With the cover of our switch open, a 3 mm steel slide stands in front of the handle's drive pin. Someone forcing the handle with 200 N pushes that slide sideways with about 1,100 N, which its guide rivets should not carry. Please design what backs it up.

Measure from the slide's rear edge and the box's back. The edge is upright, from 19 to 38.5 mm above the back, and the slide runs 0.1 mm off the wall. Its upright slots, 6.3 mm wide, run on two 6 mm rivets, 36 and 88 mm up. The drive pin meets the slide 43 mm up. Behind it, moving levers pass 3 mm off the wall. A pivot with a 12 mm washer sits 9.4 mm behind the edge, 12 mm up. The drive pin sweeps a 27 mm radius about a point 9.6 mm in front of the edge, 64 mm up. The slide must still move freely up and down. The wall is 1.5 mm steel, painted afterwards. We build 2,000 a year.

A flat block on the wall, just behind the slide, takes most of the push in compression, once the slide's lower slot has more play. It stands 0.3 mm off the edge, so the slide runs free. With both slots 6.3 mm wide, the slide has only 0.15 mm of play, so its rivets take the push first, and the block helps only once they and the slide have given another 0.15 mm. A block less than 0.15 mm off could bind the slide, given the spread of its welding and the paint. The slide's designer is therefore asked to cut back the front side of the lower slot by 0.35 mm, for 0.5 mm of play there. The block then touches before the lower rivet bears. It touches at its lower end first, 21 mm up, because the upper rivet stops the slide's top after 0.15 mm. So the upper rivet keeps up to 1,100 × (43 − 21) / (88 − 21), about 360 N, and the block takes at least 740 N.

Thickness is set by the levers 3 mm off the wall: 2.5 mm leaves them 0.5 mm. Height runs from 20 to 36 mm, above the pivot's washer and below the pin's sweep. About 2.4 mm of the slide's thickness bears over 14 mm, between the rounded corners: 1,100 / (2.4 × 14) = 33 MPa on average, easy for S235.

The length of 39 mm gives area for spot welds, which carry the whole force in shear. Two 3 mm holes take jig pins, because the 0.3 mm gap depends on where the piece is welded. It is laser cut, needs no bend and is painted with the box.

The model, in CadQuery:

```python
"""Slide stop.

x counts from the box's load end, with the slide's rear edge at 205.4;
y is the height above the box's back; z = 0 is the face on the wall.
"""

import cadquery as cq

JIG_D = 3  # pins through these holes place what is spot welded
NOSE_YS = (205.4, 215.4)
SLIDE_STOP_T = 2.5
SLIDE_STOP_JIG = [(172, 28), (186, 28)]


def patch(x0, x1, y0, y1, t, r=0):
    """A plate from edge to edge, its top at z = 0."""
    plate = (
        cq.Workplane("XY")
        .center((x0 + x1) / 2, (y0 + y1) / 2)
        .rect(abs(x1 - x0), abs(y1 - y0))
        .extrude(-t)
    )
    return plate.edges("|Z").fillet(r) if r else plate


def holes(part, d, *places):
    """Through holes in the part."""
    return part.cut(
        cq.Workplane("XY")
        .pushPoints(places)
        .circle(d / 2)
        .extrude(SLIDE_STOP_T, both=True)
    )


stop = patch(166, NOSE_YS[0] - 0.3, 20, 36, SLIDE_STOP_T, 1)
stop = holes(stop, JIG_D, *SLIDE_STOP_JIG)

result = stop
```
